This part is one half of a hinge: a pair of them carries the sprung wheel arm of a construction-kit rover.

Requirements:
- It joins two plastic pieces, each 7.8 mm thick, with 0.2 mm between them.
- Both have a 4.9 mm hole with recesses 6.2 mm across and 0.8 mm deep at each mouth.
- The arm swings 12.4 degrees, driven by light springs of 17 N mm at the least, so the hinge must turn freely.
- The load is about 7 N across the hinge at worst.
- It must keep the two pieces together sideways, yet go in and pull out by hand without tools.
- It may not stand out beyond either piece.
- It runs dry, indoors, with some household dust.
- 30,000 are needed a year.

Free turning under weak springs rules out any tight fit, so the shank is smooth and 4.7 mm across, with 0.2 mm of play in its holes. Acetal slides well when dry and springs back after bending, which the snap ends need.

The pin is 15.8 mm long, the same as both pieces with their gap. Each end is hollow and split by a 1.3 mm slot. Its two lips measure 5.2 mm across and catch in the outer recesses. Each half closes by 0.15 mm to pass the hole. The nose is 30 degrees for an easy push, and the back is a 50 degree ramp, so a firm pull releases it.

A collar 5.9 mm across and 1.6 mm long lies in the 1.8 mm space that the facing recesses form. It centres the pin lengthwise without clamping.

The pin is injection moulded, parted along its axis, with a core from each end. The gate sits on a flat sunk 0.5 mm into the collar, so that its stub cannot rub as the hinge turns.

CAD program (CadQuery, mm):

```python
"""Pivot pin."""

import math
import cadquery as cq

PITCH = 8
THICK = 7.8  # of a beam, along its holes
HOLE_D = 4.9
RECESS_DEPTH = 0.8
SHANK_D = 4.7  # pins and axles run in a hole with 0.2 of play
END_GAP = PITCH - THICK  # an element is this much shorter than its pitches
PIN_BORE = 3.1
PIN_BORE_ROOT = 2.8  # under the collar
COLLAR_D = 5.9
COLLAR_L = 1.6
GATE_SINK = 0.5  # a flat on the collar keeps the gate's stub clear of the recess
LIP_OVER = 5.2  # across both lips; each half closes by 0.15 to pass a hole
LIP_CREST = 0.1
LIP_NOSE = 30  # degrees: the lead-in
LIP_BACK = 50  # degrees: a ramp and no ledge, so that a hand pulls the pin out again
SLOT_W = 1.3
SLOT_L = 6.4


def pin_lip():
    """The lip of one springy half, with its tip at x = 0: the shank's own circle moved out along y, so that it passes the hole when the half closes.
    Its back ramp lies on the edge of the hole."""
    top, rise, catch = SHANK_D / 2, (LIP_OVER - SHANK_D) / 2, (LIP_OVER - HOLE_D) / 2
    back_slope, nose_slope = math.tan(math.radians(LIP_BACK)), math.tan(math.radians(LIP_NOSE))
    back = catch / back_slope - RECESS_DEPTH
    nose, foot = back + LIP_CREST, top - rise - LIP_CREST
    heel = back - (top - foot) / back_slope
    return (
        cq.Workplane("XZ", origin=(0, rise, 0))
        .polyline([(heel, 0), (0, 0), (0, top + nose * nose_slope), (nose, top), (back, top), (heel, foot)])
        .close()
        .revolve(360, (0, 0, 0), (1, 0, 0))
    )


def pin_leg():
    """One end of a snap pin along +x: half a collar, a hollow shank, and a lip on each of two springy halves."""
    tip = PITCH - END_GAP / 2
    lip = pin_lip().translate((tip, 0, 0))
    bore = (
        cq.Workplane("XY")
        .polyline([(0, 0), (tip, 0), (tip, PIN_BORE / 2), (0, PIN_BORE_ROOT / 2)])
        .close()
        .revolve(360, (0, 0, 0), (1, 0, 0))
    )
    slot = cq.Workplane("XY").center(tip, 0).slot2D(2 * SLOT_L, SLOT_W).extrude(PITCH / 2, both=True)
    return (
        cq.Workplane("XY")
        .polyline([(0, 0), (tip, 0), (tip, SHANK_D / 2 - END_GAP), (tip - END_GAP, SHANK_D / 2), (COLLAR_L / 2, SHANK_D / 2),
                   (COLLAR_L / 2, COLLAR_D / 2), (0, COLLAR_D / 2)])
        .close()
        .revolve(360, (0, 0, 0), (1, 0, 0))
        .union(lip)
        .union(lip.rotate((0, 0, 0), (1, 0, 0), 180))
        .cut(bore)
        .cut(slot)
    )


leg = pin_leg()
gate_flat = cq.Workplane("XY", origin=(0, COLLAR_D / 2, 0)).box(COLLAR_L, 2 * GATE_SINK, COLLAR_D)

result = leg.rotate((0, 0, 0), (0, 0, 1), 180).union(leg).cut(gate_flat)
```
